- One of the lifting propellers of a 70 g toy quadcopter; this hand turns anticlockwise seen from above.
- Lift: 0.17 N in hover at about 26,000 rpm, from 0.95 mN·m. At full thrust the motor gives 1.5 mN·m at 2.5 A.
- Datum: the motor's top face, z up along the shaft, mm.
- Shaft: plain steel, 1.0 diameter, standing out to z 5. The propeller must stay on it without glue and go on by hand press.
- Motor housing below: reaches z 1.0.
- Guard round it: free inside a radius of 23.3. Guard above: underside at z 9.8 near the axis, 8.6 at radius 17.3 and 6.7 at the wall.
- It will strike fingers, curtains and furniture, indoors.
- 200,000 a year.

With 23.3 mm of radius to work in, I take 21.75 mm and keep over 1.5 mm at the tips. PA6 is tough enough to bend and recover when a blade strikes something, and moulding gives the twisted blades at no extra cost.

- **Blades:** two, broad and round-tipped, about 8 mm wide seen from above. They slope 0.72 across the chord at the axis and 0.33 at 18 mm, since the outer part moves faster. They are cambered, 0.75 mm thick in the middle and about 0.5 mm at the edges.
- **Hub:** 4 mm across and 5.5 mm high. Its underside runs 0.3 mm above the motor housing.
- **Grip:** a full press fit would strain the whole hub. The bore is 1.04 mm with three flats, each 0.05 mm inside the shaft's surface, so only the flats yield. It is 3.7 mm deep and the shaft goes in to its end, which sets the height.

The model, in CadQuery:

```python
"""Propeller A. z = 0 is the hub's underside, 1.3 above the motor's top face; POD_TOP, MOTOR_TOP and HUB_Z are heights above the ground that the quadcopter stands on."""

import cadquery as cq

WALL = 1.0
LEAD_IN = 0.3
POD_TOP = 32.4
SHAFT_OUT = 5
MOTOR_TOP = POD_TOP - WALL
PROP_R, HUB_D, HUB_Z, HUB_H = 21.75, 4.0, 32.7, 5.5
PROP_BORE, PROP_GRIP = 1.04, 0.9  # three flats in the bore bite on the shaft
BLADE_Z, BLADE_T, BLADE_CAMBER = 3.0, 0.75, (0.042, 0.026)  # camber of the back and of the face: 6% of the chord
BLADE_TWIST = [(0, 0.72), (6, 0.63), (12, 0.47), (18, 0.33), (23, 0.25)]  # radius, rise across the chord; pitched for the motor's 2.5 A
BLADE_EDGE = [(1, 1.6), (6, 2.9), (12, 3.9), (17, 4.0), (20.3, 2.7)]  # radius, half chord


def gripping_bore(diameter, grip, depth):
    """A bore up z with three flats, which yield to a pin and so spare the hub; with its lead-in."""
    flats = cq.Workplane("XY").polygon(3, 2 * grip).extrude(depth)
    lead_in = cq.Solid.makeCone(diameter / 2 + 0.2, grip / 2 - 0.05, LEAD_IN + 0.1)
    return cq.Workplane("XY").circle(diameter / 2).extrude(depth).intersect(flats).union(cq.Workplane(obj=lead_in))


def blade_sheet(hand, reach, upper, lower):
    """A twisted slab along x between two cambered faces, each (height on the blade line, camber)."""
    sections = []
    for radius, rise in BLADE_TWIST:
        back, face = (
            [(y, BLADE_Z + z + hand * rise * y + camber * reach**2 * (1 if y == 0 else -1)) for y in (-reach, 0, reach)]
            for z, camber in (upper, lower)
        )
        section = (
            cq.Workplane("YZ", origin=(radius, 0, 0))
            .bezier(back)
            .lineTo(*face[-1])
            .bezier(face[::-1])
            .close()
        )
        sections.append(section.val())
    return cq.Workplane(obj=cq.Solid.makeLoft(sections))


hand = 1

outline = (
    cq.Workplane("XY")
    .spline([*BLADE_EDGE, (PROP_R, 0), *((x, -y) for x, y in reversed(BLADE_EDGE))])
    .close()
    .extrude(HUB_H)
)
blade = blade_sheet(hand, 5, (BLADE_T / 2, BLADE_CAMBER[0]), (-BLADE_T / 2, BLADE_CAMBER[1])).intersect(outline)

body = (
    cq.Workplane("XY")
    .circle(HUB_D / 2)
    .extrude(HUB_H)
    .faces(">Z")
    .edges()
    .fillet(0.8)
    .union(blade)
    .union(blade.rotate((0, 0, 0), (0, 0, 1), 180))
    .cut(gripping_bore(PROP_BORE, PROP_GRIP, MOTOR_TOP + SHAFT_OUT - HUB_Z))  # the shaft goes in to the bore's end
)

result = body
```
